A camera has to ride on the wrist of a small arm and look along the gripper. Take the wrist's pitch axis as zero, z toward the gripper, x to the camera's side.

You can fix to a flat plate whose top is at z 56, with two M2 screws at x 28, y ±8, into the servo under it. The plate ends at x 33 and that servo's tail at x 34. The camera is 30 × 30 × 9 mm and weighs 14 g. It has M2 threads on a 22 mm square in its front, and a lens 14 mm across that stands 18 mm out.

Keep clear of two things. The gripper rolls within a 50 mm radius from z 73 on. The forearm, 24 mm thick, folds about the axis until it points 10° above the x direction. 50 a year, used indoors.

The camera fits between the folded forearm and the turning gripper, beside the servo. At x 71 the forearm's surface reaches 71 tan 10° + 12/cos 10° = 24.7 mm. I put the camera's front at z 36, so its back is at 27 and clears the forearm by about 2 mm. The lens ends at 54, 19 mm short of the gripper.

That asks for a Z: a foot on the plate, a riser 2 mm behind the servo's tail, and a shelf 20 mm lower. It is folded from one strip of 2 mm 5052, 30 mm wide like the camera. For 14 g that is ample.

The camera hangs under the shelf, centred at x 56, and looks through a 15 mm hole. Its four screws come from the lens side through 2.2 mm holes. The foot shares the servo's two screws. The shelf's outer corners are rounded by 3 mm, and black anodise keeps glare from the lens.

The model, in build123d:

```python
"""Camera bracket."""

from build123d import *

SIDES = (1, -1)
CLEAR = {2: 2.2, 2.5: 2.7, 3: 3.4, 4: 4.5, 5: 5.5, 6: 6.6}  # clearance hole for each thread
BRACKET_T = 2
SERVO_TAIL = 34
SERVO_HOLES = [(u, s * 8) for u in (15, 28) for s in SIDES]
WRIST_YOKE = 56
CAMERA_X, CAMERA_SHELF, CAMERA_W, CAMERA_HOLES, LENS_D = 56, 38, 30, 22, 14


def grid(size, middle=(0, 0)):
    return [(middle[0] + a * size[0] / 2, middle[1] + b * size[1] / 2) for a in SIDES for b in SIDES]


def holes(points, d, plane=Plane.XY, depth=None):
    """Round holes in the part being built: right through, or so deep on either side of the plane."""
    with Locations(*[plane.location * Pos(*p) for p in points]):
        Cylinder(d / 2, 2 * (depth or 600), mode=Mode.SUBTRACT)


def outline(points, radius=0):
    """A sketch through the points; each corner is rounded by its third number, or else by radius."""
    area = sum(a[0] * b[1] - a[1] * b[0] for a, b in zip(points, [*points[1:], points[0]]))
    points = points if area > 0 else points[::-1]
    with BuildSketch() as sketch:
        Polygon(*[p[:2] for p in points], align=None)
        for x, y, *own in points:
            if r := (own[0] if own else radius):
                fillet(sketch.vertices().sort_by_distance((x, y, 0))[0], r)
    return sketch.sketch


def bent(points, t, r=None):
    """Section of bent sheet whose right-hand face follows the points; r is the inside radius, t if not given."""
    r, points = r or t, [Vector(*p) for p in points]
    ways = [(b - a).normalized() for a, b in zip(points, points[1:])]
    right, left = [], []
    for p, a, b in zip(points, [ways[0], *ways], [*ways, ways[-1]]):
        q, turn = p + Vector(0, 0, 1).cross(a + b) * (t / (1 + a.dot(b))), a.cross(b).Z
        radii = (0, 0) if abs(turn) < 1e-9 else (r + t, r) if turn > 0 else (r, r + t)
        right.append((p.X, p.Y, radii[0]))
        left.append((q.X, q.Y, radii[1]))
    return outline(right + left[::-1])


CAMERA_SCREWS = grid((CAMERA_HOLES, CAMERA_HOLES), (CAMERA_X, 0))

web, foot = SERVO_TAIL + 2 * BRACKET_T, WRIST_YOKE + BRACKET_T
with BuildPart() as bracket:
    extrude(Plane.XZ * bent([(CAMERA_X + CAMERA_W / 2 + 1, CAMERA_SHELF), (web, CAMERA_SHELF), (web, foot), (SERVO_HOLES[-1][0] - 5, foot)], BRACKET_T), amount=CAMERA_W / 2, both=True)
    fillet(bracket.edges().filter_by(Axis.Z).group_by(Axis.X)[-1], 3)
    holes(SERVO_HOLES[2:] + CAMERA_SCREWS, CLEAR[2])
    holes([(CAMERA_X, 0)], LENS_D + 1)

result = bracket.part
```
